Flow to one side of a gripper's cylinder is set by this screw, turned with a 0.4 x 2 blade. Datum: its outer end, flush with the nut's face at the normal setting; depths run inward. The nut has M3 x 0.5 thread down to 4 mm, then a 4 mm bore to 7.4 with a flared mouth, from which the screw is inserted. A sharp-edged 1.8 mm hole at 11 mm is the seat. Two turns in must shut it, one turn out must be the end stop, and air at 7 bar (8.8 N) must neither expel it nor change the setting. An O-ring, 2.5 x 1, seals in the 4 mm bore and should not be cut during fitting. 20,000 a year, dry filtered air.

Two turns are 1 mm, so the cone must measure 1.8 mm across at 10 mm depth. It tapers at 8° a side: each of the first two turns from shut opens a ring of about π x 1.8 x 0.07 = 0.4 mm², which is fine enough to set by hand. The tip ends at 11.2 mm, so it leaves the hole 0.2 mm, or 0.4 turn, past the normal setting: the last turn opens about 1 mm² and serves for full flow, not for fine setting.

A 3.9 mm collar starts at 4.5 mm depth. After one turn out it meets the end of the M3 thread, which it cannot pass, so the needle is captive.

The O-ring sits in a groove 2.5 mm across and 1.5 wide and is squeezed by a quarter. Its drag holds the setting; the air can turn the thread with only 8.8 x 0.5/2π = 0.7 N mm. A 30° ramp leads the ring from the cone up over the collar.

The piece is turned in brass C360, slotted 0.5 x 0.9 mm and nickel plated.

CAD program (build123d, mm):

```python
"""Needle. Z points out of the body; the slotted end is z = 0."""

from math import radians, tan
from build123d import *

M3 = (3, 0.5)
lead_angle = 30  # ramp that leads the O-ring up over the collar
edge_break = 0.3
valve_floor = 8
orifice_d = 1.8
needle_ring = (2.5, 1)  # squeezed by a quarter, so that its drag keeps the needle's setting
small_groove = 1.5
gasket_thickness = 0.8
housing_head = 2.2
driver_slot = 0.5
driver_depth = 0.9
nut_length = 4
housing_bore = 4
turns_to_shut, turns_to_stop = 2, 1
collar_d, collar_land, relief_d, needle_relief = housing_bore - 0.1, 0.5, 2.3, 1.1
needle_length, needle_taper = 11.2, 8
valve_top = gasket_thickness + housing_head
collar_start = nut_length + turns_to_stop * M3[1]
needle_groove_at = collar_start + collar_land
collar_end = needle_groove_at + small_groove + collar_land
DOWN = (Align.CENTER, Align.CENTER, Align.MAX)


def needle_cone(depth):
    """The cone's diameter this far from the slotted end: it fills the orifice when the needle is shut."""
    seat = valve_top + valve_floor - turns_to_shut * M3[1]
    return orifice_d + 2 * (seat - depth) * tan(radians(needle_taper))


ramp_end = collar_end + (collar_d - needle_cone(collar_end)) / 2 / (tan(radians(lead_angle)) - tan(radians(needle_taper)))

c, groove_end = edge_break, needle_groove_at + small_groove
outline = [
    (0, 0), (M3[0] - 2 * c, 0), (M3[0], c), (M3[0], collar_start - needle_relief), (relief_d, collar_start - needle_relief),
    (relief_d, collar_start), (collar_d, collar_start), (collar_d, needle_groove_at), (needle_ring[0], needle_groove_at),
    (needle_ring[0], groove_end), (collar_d, groove_end), (collar_d, collar_end),
    (needle_cone(ramp_end), ramp_end), (needle_cone(needle_length), needle_length), (0, needle_length),
]
with BuildPart() as needle:
    with BuildSketch(Plane.XZ):
        Polygon(*[(d / 2, -depth) for d, depth in outline], align=None)
    revolve(axis=Axis.Z)
    Box(collar_d, driver_slot, driver_depth, align=DOWN, mode=Mode.SUBTRACT)

result = needle.part
```
